Wash water must stay out of a motor controller on a spray drone, where an aluminium housing, 124 × 56 mm with 4 mm corners and walls 2.5 mm thick, is screwed down on a flat aluminium deck. From the housing's centre, its four M3 screws stand at ±36 mm along and ±31.5 mm across, in round lugs of 4.2 mm radius outside the walls, and a cable opening in the deck comes within 3 mm of one short edge. The seal between the two faces sees heat from the controller and is renewed when a dealer opens the housing; 800 a year.

The joint is flat, so a flat sheet seals it and neither face needs a groove. EPDM stands water, weather and the controller's warmth. The sheet is 1 mm thick and is drawn down to about 0.8 mm; 20 % of squeeze takes up small errors in the two milled faces.

The outline follows the housing, lugs included. With rubber under the lugs too, the housing sits level and the screws don't bend them. The window is 117 × 49 mm, which leaves a band 3.5 mm wide. That is 1 mm more than the wall, so the wall still lands on rubber if the gasket shifts a little. Next to the cable opening the deck backs all of the wall's 2.5 mm.

Screw holes are 3.4 mm. A knife table cuts the shape straight from the drawing, so no die has to be made or kept.

The part in build123d (millimetres):

```python
"""Controller gasket. The housing's centre lies at x = -124, y = 0, and the cable opening is near the edge at x = -62."""

import math
from build123d import *

CLEAR = {3: 3.4, 4: 4.5, 5: 5.5, 6: 6.6}
ESC_X0 = -186
ESC_X1 = -62
ESC_HALF = 28
ESC_LUG_R = 4.2
ESC_SCREWS = [(x, y) for x in (-160, -88) for y in (-31.5, 31.5)]
ESC_MID = (ESC_X0 + ESC_X1) / 2


def rounded(corners):
    """An outline through (x, y) or (x, y, corner radius)."""
    with BuildSketch() as outline:
        points = [c[:2] for c in corners]
        turn = sum(a[0] * b[1] - a[1] * b[0] for a, b in zip(points, points[1:] + points[:1]))
        Polygon(*(points if turn > 0 else points[::-1]), align=None)
        for c in corners:
            if len(c) > 2 and c[2]:
                fillet(outline.vertices().sort_by_distance((c[0], c[1], 0))[0], c[2])
    return outline.sketch


def esc_outline(front):
    """The controller's footprint with its four screw lugs."""
    with BuildSketch() as outline:
        with Locations(((ESC_X0 + front) / 2, 0)):
            RectangleRounded(front - ESC_X0, 2 * ESC_HALF, 4)
        for x, y in ESC_SCREWS:
            s = math.copysign(1, y)
            add(rounded([(x - 9, s * (ESC_HALF - 1)), (x - 9, s * ESC_HALF), (x - ESC_LUG_R, s * ESC_HALF, 3.3), (x - ESC_LUG_R, y + s * ESC_LUG_R, ESC_LUG_R - 0.1),
                         (x + ESC_LUG_R, y + s * ESC_LUG_R, ESC_LUG_R - 0.1), (x + ESC_LUG_R, s * ESC_HALF, 3.3), (x + 9, s * ESC_HALF), (x + 9, s * (ESC_HALF - 1))]))
    return outline.sketch


outline = esc_outline(ESC_X1)
with BuildPart() as gasket:
    with BuildSketch():
        add(outline)
        with Locations((ESC_MID, 0)):
            RectangleRounded(ESC_X1 - ESC_X0 - 7, 2 * ESC_HALF - 7, 3, mode=Mode.SUBTRACT)
        with Locations(*ESC_SCREWS):
            Circle(CLEAR[3] / 2, mode=Mode.SUBTRACT)
    extrude(amount=1)

result = gasket.part
```
